A desktop-size robot arm swings between two posts on a turntable. One post is fixed to the drive's output; this one only carries the free end of the shoulder's axis.

Datum: top of the turntable disc, midway along the post's foot.
- Disc: 3 mm thick, with a 3.2 mm hole at the datum and a slot of 3.2 x 4.8 mm centred 8.45 mm to each side of it, the long sides in line.
- Shoulder axis: 40 mm above the disc, square to the post's face.
- Arm plate: 3 mm thick with a 3.2 mm hole, turning 0.2 mm from the post's outer face, from 60° back to 90° forward.
- Load at the axis: 2 N in any direction.
- It must come off with a screwdriver and small spanner, and without damage, many times.
- 2,000 a year.

With only 2 N to carry, a flat 3 mm acrylic plate is enough, and laser cutting needs no tool at this number.

The plate is 21.5 mm wide, with a round head about the pivot. Two 4.6 mm tabs stand at the outer edges of the foot, as far apart as the width allows, and locate it in the disc's slots. Acrylic sold as 3 mm can be too thick for a 3.2 mm slot, cast sheet above all. So the sheet is extruded, each one is gauged, and only those within 0.1 mm of 3 mm are cut.

A thread cut in the edge of acrylic would crack or wear out. So a 3.2 mm slot runs 8.5 mm up from the foot, crossed by a pocket for an M3 nut 3 mm from the edge. A screw from under the disc draws the post down.

Above the tabs, the pocket is the weakest section. A sideways 2 N gives 2 x 37/(15.8 x 3²/6) = 3 MPa there, far below acrylic's strength. The pivot is a plain 3.2 mm hole for an M3 screw.

CAD program (build123d, mm):

```python
"""Idle upright."""

from build123d import *

T = 3
LEAD_IN = 0.5  # chamfer on a tab's corners
M3_HOLE = 3.2
NUT_SLOT = (5.7, 2.6)  # takes an ISO 4032 M3 nut
UPRIGHT_W, SHOULDER_H, UPRIGHT_TAB = 21.5, 40, 4.6
UPRIGHT_TAB_Y = (UPRIGHT_W - UPRIGHT_TAB) / 2
FROM_LEFT = (Align.MIN, Align.CENTER)
FROM_BELOW = (Align.CENTER, Align.MIN)


def t_slot(depth, nut_at):
    """Takes an M3 screw from the edge at y = 0 into its nut."""
    with BuildSketch() as slot:
        Rectangle(M3_HOLE, depth, align=FROM_BELOW)
        with Locations((0, nut_at)):
            Rectangle(*NUT_SLOT, align=FROM_BELOW)
    return slot.sketch


def tab(width):
    """Stands on the edge at y = 0."""
    with BuildSketch() as outline:
        Rectangle(width, T, align=FROM_BELOW)
        chamfer(vertices().group_by(Axis.Y)[-1], LEAD_IN)
    return outline.sketch


def upright_outline():
    """Origin on the shoulder's axis, the foot toward -x."""
    with BuildSketch() as upright:
        Circle(UPRIGHT_W / 2)
        with Locations((-SHOULDER_H, 0)):
            Rectangle(SHOULDER_H, UPRIGHT_W, align=FROM_LEFT)
            add(t_slot(8.5, 3), rotation=-90, mode=Mode.SUBTRACT)
        with Locations(*[Location((-SHOULDER_H, s * UPRIGHT_TAB_Y), 90) for s in (1, -1)]):
            add(tab(UPRIGHT_TAB))
    return upright.sketch


with BuildPart() as upright:
    with BuildSketch():
        add(upright_outline())
        Circle(M3_HOLE / 2, mode=Mode.SUBTRACT)
    extrude(amount=T)

result = upright.part
```
